A delivery robot's open-topped body, for sun and rain; 50 a year, no steel moulds. Heights from the ground, x and y from the wheels' centre.

- Floor at 300, on a plate with M6 bolts at x ±145, y −255, 0, 255. Electronics rise within x ±100, y −268 to 250. Cargo presses with 150 N.
- Upper edge at 702, 1.5 mm inside a deck skirt of 527 x 759, corners R96.5, ends bowed 33.
- Tyres 310 x 57 at x ±215, y ±215, unsprung.
- Lidars at y −240 and 221 scan level at 350, through windows glued on outside.
- 24 mm camera noses at 662: mid-corner, ±6.5° round the front bow, ±11.5° round the rear.
- Lamps at 667, ±13.5° ahead, ±4.7° astern: three 17.5 mm cups 20 apart, 6.5 mm posts 35 either side.
- 32 mm switch necks at 610, ±17° astern.
- A 10 mm drain behind the opening.

A shell this size without a steel mould means forming it from sheet. ASA keeps its colour and toughness in the sun. The draw stretches the sheet about threefold, so a 3 mm wall starts from roughly 9 mm. The walls lean 1.2° to leave the tool.

The tyres shape the lower part. A full-width floor at 300 mm would run into them, so below 372 mm the sides slope inward at 45° and pass the tyres with 7 mm to spare. The same slope faces the lidars at both ends, and an 18 mm slot there opens their view at 350 mm. Bends of 15 and 10 mm lessen the sheet's thinning at the creases, though the floor's corners, formed last, still come out thinnest.

The floor is open over 210 x 528 mm for the electronics, and most of the rest lies on the chassis. Every port is cut after forming, slightly larger than what passes through: 25 mm for cameras, 18 for lamp cups, 33 for switches.

CAD program (CadQuery, mm):

```python
"""Tub. Drawn with z = 0 at its upper edge, 702 above the ground; the front looks toward -y."""

import math
import cadquery as cq

PAN_TOP = 297
PAN_T = 3
DECK_Z = PAN_TOP + PAN_T
TUB_BOLT_X = 145
TUB_BOLT_YS = (-255, 0, 255)
TUB_BOLTS = [(x, y) for y in TUB_BOLT_YS for x in (-TUB_BOLT_X, TUB_BOLT_X)]
TUB_DRAIN = (0, 280)
DRAIN_D = 10
CORNER_X, CORNER_Y, CORNER_R, BOW = 167, 250, 95, 33  # centres of the corners; how far the ends bow out beyond them
TUB_TOP, CREASE_Z, CREASE_R, FLOOR_R, SKIN = 702, 372, 15, 10, 3
DRAFT = 1.2
FLOOR_OPEN_W, FLOOR_OPEN_FRONT, FLOOR_OPEN_REAR = 210, -272, 256
SCAN_SLOT_IN = 30
SCAN_SLOT_W = 18
BOND = 0.1
CAMERA_Z = 662
CAMERA_PORT_D = 25
FRONT_CAMERA, FRONT_LAMP = 6.5, 13.5  # degrees round the bow
REAR_CAMERA, REAR_LAMP = 11.5, 4.7
LAMP_Z = 667
LAMP_SCREW_X = 35
LED_XS = (-20, 0, 20)
LED_PORT_D = 18
LAMP_BOSS_PORT_D = 7
LAMP_SCREWS = [(-LAMP_SCREW_X, 0), (LAMP_SCREW_X, 0)]
STOP_Z = 610
STOP_ANGLE = 17
BEZEL_NECK_D = 32


def sin(degrees):
    return math.sin(math.radians(degrees))


def cos(degrees):
    return math.cos(math.radians(degrees))


def tan(degrees):
    return math.tan(math.radians(degrees))


def polar(radius, degrees):
    return radius * cos(degrees), radius * sin(degrees)


def bend(corner, radius, before, after):
    """The outer and inner arcs of a bend in the sheet, between two headings of its outside."""
    middle = (before + after) / 2
    u, v = polar(radius / cos((after - before) / 2), middle)
    x, y = corner[0] - u, corner[1] - v
    return [[(x + a, y + b) for a, b in (polar(r, h) for h in (before, middle, after))] for r in (radius, radius - SKIN)]


def bow_radius():
    return (CORNER_X**2 + BOW**2) / (2 * BOW) + CORNER_R


def bow_angle():
    return 2 * math.degrees(math.atan(BOW / CORNER_X))


BOW_Y = CORNER_Y + BOW + CORNER_R - bow_radius()
CORNER_ANGLE = 90 - bow_angle()


def plan_end(out, way):
    """Points on the three arcs of one end of the body's plan, offset outward; way is 1 at the rear and -1 at the front."""
    r = CORNER_R + out
    corner = [(CORNER_X + u, CORNER_Y + v) for u, v in (polar(r, CORNER_ANGLE * k / 2) for k in range(3))]
    points = [*corner, (0, CORNER_Y + BOW + r), *[(-u, v) for u, v in corner[::-1]]]
    return [(way * u, way * v) for u, v in points]


def arcs(line, points):
    """Continues a line from the first point with arcs through the others."""
    for middle, end in zip(points[1::2], points[2::2]):
        line = line.threePointArc(middle, end)
    return line


def plan(out=0, z=0):
    """The body's plan: straight sides, round corners and bowed ends."""
    rear, front = plan_end(out, 1), plan_end(out, -1)
    line = arcs(cq.Workplane("XY", origin=(0, 0, z)).moveTo(*rear[0]), rear)
    return arcs(line.lineTo(*front[0]), front).close()


def wall_at(z):
    """How far the tub's outside lies out from its plan at a height."""
    return -(TUB_TOP - max(z, CREASE_Z)) * tan(DRAFT) - max(CREASE_Z - z, 0)


def on_wall(centre, radius, heading, z):
    """A place on the tub's outside: z points out of the wall, y up."""
    u, v = polar(radius + wall_at(z), heading)
    return cq.Plane(
        origin=(centre[0] + u, centre[1] + v, z - TUB_TOP),
        xDir=(-sin(heading), cos(heading), 0),
        normal=(*polar(cos(DRAFT), heading), -sin(DRAFT)),
    )


def on_bow(way, angle, z):
    return on_wall((0, way * BOW_Y), bow_radius(), way * (90 - angle), z)


def corner_heading(side, way):
    return way * (90 - side * (90 - CORNER_ANGLE / 2))


CORNERS = [(1, -1), (-1, -1), (-1, 1), (1, 1)]  # front left, front right, rear right, rear left
BOW_CAMERAS = [on_bow(way, side * (FRONT_CAMERA if way < 0 else REAR_CAMERA), CAMERA_Z) for side, way in CORNERS]
CORNER_CAMERAS = [on_wall((side * CORNER_X, way * CORNER_Y), CORNER_R, corner_heading(side, way), CAMERA_Z) for side, way in CORNERS]
CAMERAS = BOW_CAMERAS + CORNER_CAMERAS
LAMPS = [on_bow(way, side * (FRONT_LAMP if way < 0 else REAR_LAMP), LAMP_Z) for side, way in CORNERS]
BEZELS = [on_bow(1, side * STOP_ANGLE, STOP_Z) for side in (-1, 1)]

floor = DECK_Z - TUB_TOP
FLOOR_EDGE = -88  # where the flat floor meets the swept wall, from the plan


def floor_opening():
    return (
        cq.Workplane("XY", origin=(0, (FLOOR_OPEN_FRONT + FLOOR_OPEN_REAR) / 2, floor))
        .rect(FLOOR_OPEN_W, FLOOR_OPEN_REAR - FLOOR_OPEN_FRONT)
        .extrude(CREASE_Z - DECK_Z)
        .edges("|Z")
        .fillet(20)
    )


def scan_slot(way, width=SCAN_SLOT_W):
    """The slot through which a lidar looks out."""
    outer, inner = (plan_end(-SCAN_SLOT_IN + s * width / 2, way) for s in (1, -1))
    tip_x, tip_y = way * (CORNER_X + CORNER_R - SCAN_SLOT_IN), way * (CORNER_Y - width / 2)
    line = arcs(cq.Workplane("XY", origin=(0, 0, floor)).moveTo(*outer[0]), outer)
    line = arcs(line.threePointArc((-tip_x, tip_y), inner[-1]), inner[::-1])
    return line.threePointArc((tip_x, tip_y), outer[0]).close().extrude(CREASE_Z - DECK_Z)


def ports(place, diameter, points=((0, 0),)):
    """Cylinders that pierce the wall at a place."""
    return cq.Workplane(place).pushPoints(list(points)).cylinder(6 * SKIN, diameter / 2)


floor_outer, floor_inner = bend((wall_at(DECK_Z), floor), FLOOR_R, -90, -45)
crease_outer, crease_inner = bend((wall_at(CREASE_Z), CREASE_Z - TUB_TOP), CREASE_R, -45, -DRAFT)
rim = -BOND * tan(DRAFT)

tub = (
    cq.Workplane("XZ", origin=(CORNER_X + CORNER_R, CORNER_Y, 0))
    .moveTo(FLOOR_EDGE, floor)
    .lineTo(*floor_outer[0])
    .threePointArc(floor_outer[1], floor_outer[2])
    .lineTo(*crease_outer[0])
    .threePointArc(crease_outer[1], crease_outer[2])
    .lineTo(rim, -BOND)
    .lineTo(rim - SKIN / cos(DRAFT), -BOND)
    .lineTo(*crease_inner[2])
    .threePointArc(crease_inner[1], crease_inner[0])
    .lineTo(*floor_inner[2])
    .threePointArc(floor_inner[1], floor_inner[0])
    .lineTo(FLOOR_EDGE, floor + SKIN)
    .close()
    .sweep(plan(), transition="transformed")
)
tub = tub.union(plan(FLOOR_EDGE, floor).extrude(SKIN))
tub = tub.cut(floor_opening()).cut(scan_slot(-1)).cut(scan_slot(1))

underside = cq.Workplane("XY", origin=(0, 0, floor))
tub = tub.cut(underside.pushPoints(TUB_BOLTS).circle(7 / 2).extrude(2 * SKIN, combine=False))
tub = tub.cut(cq.Workplane("XY", origin=(0, 0, floor)).center(*TUB_DRAIN).circle(DRAIN_D / 2).extrude(2 * SKIN))

for bezel in BEZELS:
    tub = tub.cut(ports(bezel, BEZEL_NECK_D + 1))
for camera in CAMERAS:
    tub = tub.cut(ports(camera, CAMERA_PORT_D))
for lamp in LAMPS:
    tub = tub.cut(ports(lamp, LED_PORT_D, [(x, 0) for x in LED_XS]))
    tub = tub.cut(ports(lamp, LAMP_BOSS_PORT_D, LAMP_SCREWS))

result = tub
```
